A robot fingertip is held by a 2 mm steel pin in a short slot. In a grip the pin bears on one metal end of the slot, and between grips a spring holds it there. A knock on the back of the fingertip drives it toward the other end, and there we want a soft stop with no rattle.

Take the centre of the metal end's arc as the datum. A pin that bears on this end has its own centre 0.05 mm beyond the datum, away from the far end. The slot is 2.1 mm wide, in a steel lug 3 mm thick. Its far end is round, centred 1.2 mm from the datum, so 1.3 mm is then free behind the pin. Links run past both faces of the lug, 1.2 mm away at the nearest.

The worst knock we design for is 5 N at the fingertip, which puts about 20 N on the stop. The joint is greased. All five digits use the same piece: 15,000 a year.

Grease decides the rubber: NBR stands it well. I choose a hard grade, 90 Shore A, because the space is short and 20 N acts on only 2 × 3 mm, about 3.3 MPa.

The cushion fills the slot's far end, with the same 2.1 mm width and round back, so it can't shift under load. It is 3 mm long, flush with the lug, and keeps clear of the links on both sides.

Its front is hollowed to the pin's radius of 1 mm, about the datum. A pin that bears on metal stands 0.05 mm off the rubber, but the spring takes up this play, so it doesn't rattle. Behind the pin 1.25 mm of rubber is left to give. The hollow's two horns reach a little way round the pin, and are cut off 0.65 mm before the datum.

A piece this small is pressed, many to a sheet, and bonded into the slot.

CAD program (CadQuery, mm):

```python
"""Tip cushion."""

import cadquery as cq

PIN = 2
CUSHION = 1.2                           # from the datum to the centre of the slot's round far end; the rubber behind the pin is 0.05 thicker
LUG_HALF = 1.5

pin = cq.Workplane("YZ").circle(PIN / 2).extrude(LUG_HALF + 1, both=True)

result = (
    cq.Workplane("YZ")
    .moveTo(-1.05, 0.65)
    .lineTo(1.05, 0.65)
    .lineTo(1.05, CUSHION)
    .threePointArc((0, CUSHION + 1.05), (-1.05, CUSHION))
    .close()
    .extrude(LUG_HALF, both=True)
    .cut(pin)
)
```
